- Floor of a bench instrument's case; 600 a year, dry side and damp side both above it.
- Datum: x from the case's middle, y from its front.
- Carries 340 N (a 250 N unit on top, 90 N own weight) to four M4 feet at x ±91, y 92 and 442.
- Room: 255.6 wide, y 50 to 500. The cover's sides screw on with M3 at y 100, 275 and 450, 11 above the underside.
- M3 screws from below: x -100, 0, 100 at y 59; x -112, 25, 110 at y 490.5; x -78.5, 1.5 at y 228; x -112.5, 35.5 at y 90, 200, 250, 455; x 61 at y 140, 275, 440.
- 4 mm pilot pins at (35.5, 110), (35.5, 180), (61, 185).
- Cooling air enters within x -60 to 25, y 65 to 175.
- Power supply air enters within x 75 to 120, y 295 to 385, through openings of 2 mm at most.
- Leaks must escape at (52, 75). A cable tie sits at (104, 430).

The base is mostly a pattern of holes in a flat floor, so I punch it from 1.2 mm galvanised sheet and bend up two sides. It needs no tool of its own, and the zinc copes with a little damp.

The sides are 18 mm high. They stiffen the floor between the feet and give the cover something to screw to. Sheet this thin holds no useful thread, so feet and side screws get clinch nuts. The 19 floor screws only pass through, in 3.4 mm holes.

The three pilot pins are pressed into 4.5 mm holes. They locate the parts that stand on them, so the clearance of those parts' screws matters little.

Thirty slots of 30 by 4 give the cooling air about 3,500 mm². Under the supply I keep to 288 round holes of 2 mm, about 900 mm², as the limit on openings asks. A 6 mm hole lets leaks out.

The part in build123d (millimetres):

```python
"""Base."""

from build123d import *

UP = (0, 0, 1)
LEFT = (-1, 0, 0)
RIGHT = (1, 0, 0)
FORE = (0, -1, 0)
AFT = (0, 1, 0)
DEPTH = 500
BOTTOM = 10
FRONT = 50                                  # joint between bezel and cover
STACK_X, STACK_Y = 91, (92, 442)            # feet below, dimples above
COVER_T = 1.2
COVER_HALF = 129
SOCKET_SCREW = (120.5, 97)
ACCESS_AT = (50.5, 61)
ACCESS_SCREW_Z = 35.8
RACK_X, RACK_Y = -38.5, 128
SINK_W = 130
SINK_Y = (-58, 92)
T = 1                                       # of sheet metal, where nothing else is said
BASE_T = 1.2
BRACKET_T = 1.5
FLANGE_HOLE = 9
DECK, BACK = BOTTOM + BASE_T, DEPTH - 0.5
CHASSIS_HALF, BASE_SIDE = COVER_HALF - COVER_T - 0.1, 18
PARTITION_X = 52
DUCT_HALF = SINK_W / 2 + T
DUCT_TOP = 110
DUCT_FOOT = DUCT_HALF - T + FLANGE_HOLE
BRACKET_FEET, BRACKET_PILOTS = (-55, 55), (-35, 35)
SIDE_SCREWS = [(100, 21), (275, 21), (450, 21), (FRONT + FLANGE_HOLE, 80), (BACK - FLANGE_HOLE, 80)]   # y, z
BULKHEAD_FEET = [(x, FRONT + FLANGE_HOLE) for x in (-100, 0, 100)]
REAR_FEET = [(x, BACK - FLANGE_HOLE) for x in (-112, 25, 110)]
PARTITION_FEET = [(PARTITION_X + FLANGE_HOLE, y) for y in (140, 275, 440)]
DUCT_FEET = [(RACK_X + i * DUCT_FOOT, y) for i in (-1, 1) for y in (250, 455)]
SINK_FEET = [(RACK_X + i * DUCT_FOOT, RACK_Y + sum(SINK_Y) / 2 + y) for i in (-1, 1) for y in BRACKET_FEET]
BAFFLE_FEET = [(RACK_X + x, RACK_Y + SINK_Y[1] - T + FLANGE_HOLE) for x in (-40, 40)]
BASE_SCREWS = BULKHEAD_FEET + BAFFLE_FEET + SINK_FEET + REAR_FEET + DUCT_FEET + PARTITION_FEET
PILOT_SEAT = 4.5
COVER_PILOT = (PARTITION_X + FLANGE_HOLE, 185)
BASE_PILOTS = [(RACK_X + DUCT_FOOT, RACK_Y + sum(SINK_Y) / 2 + y) for y in BRACKET_PILOTS] + [COVER_PILOT]
FEET = [(i * STACK_X, y) for i in (-1, 1) for y in STACK_Y]
PARTITION_SCREWS = [(PARTITION_X + FLANGE_HOLE, z) for z in (40, 88)]
FAN_AT = (RACK_X, 63)
FAN_PLATE_SCREWS = [(FAN_AT[0] + i * 54, FAN_AT[1] + j * 35) for i in (-1, 1) for j in (-1, 1)]
FAN_BUSH_AT = (480, 90)
BOND_AT = (39, 85)
ROD_AT = (-115, 91.5)
ROD_Y = (0, 20, 387)
SWITCH_Y = ROD_Y[2] + 18
SWITCH_PITCH = 20
SWITCH_BRACKET_SCREWS = [(SWITCH_Y - 12, ROD_AT[1] + k * SWITCH_PITCH / 2) for k in (-1, 1)]
TIE_HOLE = 4.8
ROOF = DUCT_TOP + T
MAINS_LANES = (470, 460)
MAINS_Y = (487.5, 305)
SUPPLY_LANE_X, INLET_LANE_X = -6, 104       # along the roof, and along the floor under the inlet
FAN_TIE_Y = 380
TIES = [   # the sheet that holds each, its seat, the way that it stands, the way that its lead runs, and its sleeve
    *[("Duct-1", (x, MAINS_LANES[0], ROOF), UP, RIGHT, "Inlet sleeve-1") for x in (-97, -12)],
    ("Duct-1", (-97, MAINS_LANES[1], ROOF), UP, RIGHT, "Supply sleeve-1"),
    ("Duct-1", (SUPPLY_LANE_X, 385, ROOF), UP, AFT, "Supply sleeve-1"),
    ("Duct-1", (19, MAINS_Y[1], ROOF), UP, RIGHT, "Supply sleeve-1"),
    ("Duct-1", (RACK_X + DUCT_HALF, FAN_TIE_Y, FAN_BUSH_AT[1]), RIGHT, AFT, None),
    ("Base-1", (INLET_LANE_X, 430, DECK), UP, AFT, "Inlet sleeve-1"),
]
SHIELD_Y = 295
SHIELD_Z = (58, 119)
SHIELD_FOOT = (21, 30)
SHIELD_SCREWS = [(SHIELD_Y + 12, SHIELD_Z[0] + SHIELD_FOOT[1] / 2 + k * 8) for k in (-1, 1)]   # y, z
STANDING = (Align.CENTER, Align.CENTER, Align.MIN)
CUT = Mode.SUBTRACT
CLINCH = {3: (4.2, 6.3, 1.5), 4: (5.4, 7.9, 2)}   # shank, body, height
NUTS = [
    *[("Base-1", 4, (x, y, DECK), UP) for x, y in FEET],
    *[("Base-1", 3, (s * (CHASSIS_HALF - BASE_T), y, z), (-s, 0, 0)) for s in (-1, 1) for y, z in SIDE_SCREWS[:3]],
    *[(host, 3, (s * (CHASSIS_HALF - T), y, z), (-s, 0, 0)) for s in (-1, 1) for host, (y, z) in zip(("Bulkhead-1", "Rear panel-1"), SIDE_SCREWS[3:])],
    *[(host, 3, (x, y, DECK + t), UP) for host, feet, t in (
        ("Bulkhead-1", BULKHEAD_FEET, T), ("Rear panel-1", REAR_FEET, T), ("Partition-1", PARTITION_FEET, T), ("Duct-1", DUCT_FEET, T), ("Baffle-1", BAFFLE_FEET, T),
        ("Sink bracket-1", SINK_FEET[:2], BRACKET_T), ("Sink bracket-2", SINK_FEET[2:], BRACKET_T)) for x, y in feet],
    *[("Bulkhead-1", 4, (ACCESS_AT[0], FRONT + T, ACCESS_AT[1] + k * ACCESS_SCREW_Z), AFT) for k in (-1, 1)],
    ("Bulkhead-1", 3, (-SOCKET_SCREW[0], FRONT + T, SOCKET_SCREW[1]), AFT),
    ("Rear panel-1", 4, (BOND_AT[0], BACK - T, BOND_AT[1]), FORE),
    *[("Rear panel-1", 3, (x, BACK - T, z), FORE) for x, z in FAN_PLATE_SCREWS],
    *[("Partition-1", 3, (x, BACK - 2 * T, z), FORE) for x, z in PARTITION_SCREWS],
    *[("Partition-1", 3, (PARTITION_X, y, z), LEFT) for y, z in SHIELD_SCREWS],
    *[("Duct-1", 3, (RACK_X - DUCT_HALF + T, y, z), RIGHT) for y, z in SWITCH_BRACKET_SCREWS],
]


def at_y(y):
    """Sketch plane with x and z as its axes; it faces the front."""
    return Plane.XZ.offset(-y)


def on(point, way):
    return Location(Plane(origin=point, z_dir=way))


def circles(points, d, mode=CUT):
    with Locations(*points):
        Circle(d / 2, mode=mode)


def rounds(points, way, d, length, mode=Mode.ADD):
    with Locations(*[on(p, way) for p in points]):
        Cylinder(d / 2, length, align=STANDING, mode=mode)


def holes(points, way, d, depth):
    rounds(points, way, d, depth, CUT)


def nut_holes(host, origin):
    """The holes for a sheet's clinch nuts; origin is where the sheet's own origin stands."""
    for _, d, seat, way in (nut for nut in NUTS if nut[0] == host):
        holes([Vector(seat) - Vector(origin)], -Vector(way), CLINCH[d][0], BRACKET_T)


def tie_holes(host, origin):
    """The holes for a sheet's push-mount ties."""
    for _, seat, way, *_ in (tie for tie in TIES if tie[0] == host):
        holes([Vector(seat) - Vector(origin)], -Vector(way), TIE_HOLE, BRACKET_T)


def folded(plane, points, t=T, r=None):
    """Section of a sheet whose middle runs through the points, with bends of inside radius r."""
    r, line = r or t, [Vector(p) for p in points]
    normals = [(b - a).normalized().rotate(Axis.Z, 90) for a, b in zip(line, line[1:])]
    mitres = [normals[0], *((a + b) / (1 + a.dot(b)) for a, b in zip(normals, normals[1:])), normals[-1]]
    sides = {s: [p + m * (s * t / 2) for p, m in zip(line, mitres)] for s in (1, -1)}
    with BuildSketch(plane) as section:
        Polygon(*sides[-1], *sides[1][::-1], align=None)
        for k in range(1, len(line) - 1):
            inner = 1 if normals[k - 1].cross(normals[k]).Z > 0 else -1
            for s, radius in ((inner, r), (-inner, r + t)):
                fillet(section.vertices().sort_by_distance(sides[s][k])[0], radius)
    return section.sketch


t, half = BASE_T, CHASSIS_HALF - BASE_T / 2
with BuildPart() as part:
    extrude(folded(at_y(FRONT), [(-half, BASE_SIDE), (-half, t / 2), (half, t / 2), (half, BASE_SIDE)], t), amount=BACK - FRONT, dir=AFT)
    with BuildSketch():
        circles(BASE_SCREWS, 3.4, Mode.ADD)
        with Locations((RACK_X + 20, 120)), GridLocations(8, 35, 10, 3):   # air for the fins
            SlotOverall(30, 4, rotation=90)
        with Locations((96, 340)), GridLocations(3.5, 3.5, 12, 24):        # air for the supply, through the 2 mm holes of IEC 61010-1
            Circle(1)
        circles(BASE_PILOTS, PILOT_SEAT, Mode.ADD)
        circles([(PARTITION_X, 75)], 6, Mode.ADD)                          # lets a leak out of the bay behind the access plate
    extrude(amount=t, mode=CUT)
    nut_holes("Base-1", (0, 0, BOTTOM))
    tie_holes("Base-1", (0, 0, BOTTOM))

result = part.part
```
